- Closes the front bearings of a horizontal drilling spindle and keeps chips and coolant out.
- Datum: front face of the bearing housing, 117 across. Angles anticlockwise from the rear, 90° on top.
- Bearing outer ring, 80 outside and 72 inside: its front lies 5 mm behind the datum in an 80 bore. The cover must clamp it.
- A nut 64 across turns inside the cover at up to 36,000 rpm, from 10 mm ahead of the datum to 5 mm behind. It must not touch.
- Four M4 threads on an 89 circle at 26°, 154°, 213° and 327°.
- Sealing air, 4 to 6 bar, arrives through a 4 mm hole on a 108 circle at 58°. A 5 x 1 O-ring lies round it in the housing, in a recess 7.2 across and 0.75 deep, and needs a flat face on the cover.
- Spent bearing oil leaves through a 2.5 mm hole at 270°, 3.5 mm behind the datum.
- 300 a year.

No rubbing seal lasts on a 64 mm nut at 120 m/s, so the cover seals with a gap and air. The bore is 64.3, a gap of 0.15 all round. Air enters a ring groove 3 wide and 75 across, which spreads it round the nut before it blows out. Ahead of it a catch groove, 69 across, collects coolant that gets in, and a slanted 2 mm hole drains it at the bottom.

I turn it from C45 and blacken it. The plate is 8 thick; counterbores 4.4 deep sink the M4 heads and leave 3.6 under them. A spigot 79.96 across reaches 5 mm back to the outer ring, and its length is fitted to the measured depth so that it really clamps. Its inside opens to 72, clear of the inner ring, and a notch 5 wide at the bottom lets the oil reach its drain. The air's cross hole is drilled from the rim and plugged.

The part in OpenSCAD (millimetres):

```openscad
// Front cover. z = 0 is its front face, 8 mm ahead of the datum, and z points rearwards.
// COVER_Z, HEAD_Z and FRONT_Z are counted from the spindle's nose.

$fn = 96;
eps = 0.01;

COVER_Z = 15;
HEAD_Z = 23;
FRONT_Z = 28;
HEAD_D = 117;
FLINGER_D = 64;
COVER_CIRCLE = 89;
COVER_ANGLES = [26, 154, 213, 327];
COVER_SINK = 4.4;
SLIP = 0.04;
DUCT_CIRCLE = 108;
AIR = 58;
DRAIN = 270;
DUCT_PLUG = [3.5, 2];  // diameter, depth
FRONT_OUTSIDE = 80;  // front bearing
FRONT_OUTER_RIM = 72;
COVER_T = HEAD_Z - COVER_Z;

COVER_L = FRONT_Z - COVER_Z;
GAP_D = FLINGER_D + 0.3;
NOTCH = [5, 2.5];  // width, depth

// corners of the outline: diameter, z, chamfer
COVER_OUT = [
    [HEAD_D, 0, 2],
    [HEAD_D, COVER_T, 0.3],
    [FRONT_OUTSIDE - SLIP, COVER_T, 0],
    [FRONT_OUTSIDE - SLIP, COVER_L, 0.5]
];
COVER_IN = [
    [FRONT_OUTER_RIM, COVER_L, 0.3],
    [FRONT_OUTER_RIM, COVER_L - 3, 0],
    [GAP_D, COVER_L - 3, 0],
    [GAP_D, 0, 0.5]
];

// the labyrinth: root diameter, z of the middle, width
CATCH_GROOVE = [69, 2.25, 1.5];
AIR_GROOVE = [75, 6, 3];

WEEP_Z = 4.5;
WEEP_TILT = atan2(WEEP_Z - CATCH_GROOVE[1], (HEAD_D - CATCH_GROOVE[0]) / 2);


function unit(v) = v / norm(v);

// The corners (radius, z) of a turned outline.
function chamfered(rows) =
    let (n = len(rows), corners = [for (row = rows) [row[0] / 2, row[1]]])
    [for (k = [0 : n - 1])
        let (corner = corners[k], c = rows[k][2])
        each c > 0
            ? [for (side = [corners[(k + n - 1) % n], corners[(k + 1) % n]])
                corner + c * unit(side - corner)]
            : [corner]];

// Mouths of holes in a face that looks forwards.
module fore(circle, angles, z = 0) {
    for (a = angles)
        rotate([0, 0, a]) translate([circle / 2, 0, z]) rotate([180, 0, 0]) children();
}

// Mouths of holes in a face that looks rearwards.
module aft(circle, angles, z) {
    for (a = angles)
        rotate([0, 0, a]) translate([circle / 2, 0, z]) children();
}

// Mouths of radial holes, which can rise towards the rim.
module rim(d, angles, z, tilt = 0) {
    for (a = angles)
        rotate([0, 0, a]) translate([d / 2, 0, z]) rotate([0, 90 - tilt, 0]) children();
}

// A hole down from its mouth, with its drill point.
module drill(d, depth, point = 140, over = eps) {
    rotate_extrude()
        polygon([
            [0, over],
            [d / 2, over],
            [d / 2, -depth],
            [0, -depth - (point < 180 ? d / 2 / tan(point / 2) : 0)]
        ]);
}

// Revolves the half section, and cuts its grooves.
module turned(outside, inside, grooves) {
    rotate_extrude($fn = 360)
        difference() {
            polygon(chamfered(concat(outside, inside)));
            for (g = grooves)
                translate([GAP_D / 2 - 1, g[1] - g[2] / 2])
                    square([(g[0] - GAP_D) / 2 + 1, g[2]]);
        }
}

// Cross hole, and the reamed seat on which its plug stops.
module plugged(depth, plug = DUCT_PLUG) {
    drill(plug[0] - 1, depth, point = 118);
    drill(plug[0], plug[1], point = 118);
}

module cover() {
    difference() {
        turned(COVER_OUT, COVER_IN, [CATCH_GROOVE, AIR_GROOVE]);

        // oil drain notch
        rotate([0, 0, DRAIN])
            translate([FRONT_OUTER_RIM / 2 - 2, -NOTCH[0] / 2, COVER_L - NOTCH[1]])
                cube([8, NOTCH[0], NOTCH[1] + eps]);

        // counterbores
        fore(COVER_CIRCLE, COVER_ANGLES) drill(8, COVER_SINK, point = 180);
        // screw holes
        fore(COVER_CIRCLE, COVER_ANGLES) drill(4.5, COVER_T + 1);
        // air duct
        aft(DUCT_CIRCLE, [AIR], COVER_T) drill(4, 4.5);
        rim(HEAD_D, [AIR], AIR_GROOVE[1] - 1) plugged(22);
        // drain of the catch groove
        rim(HEAD_D, [DRAIN], WEEP_Z, WEEP_TILT) drill(2, 24.5, point = 118, over = 0);
    }
}

cover();
```
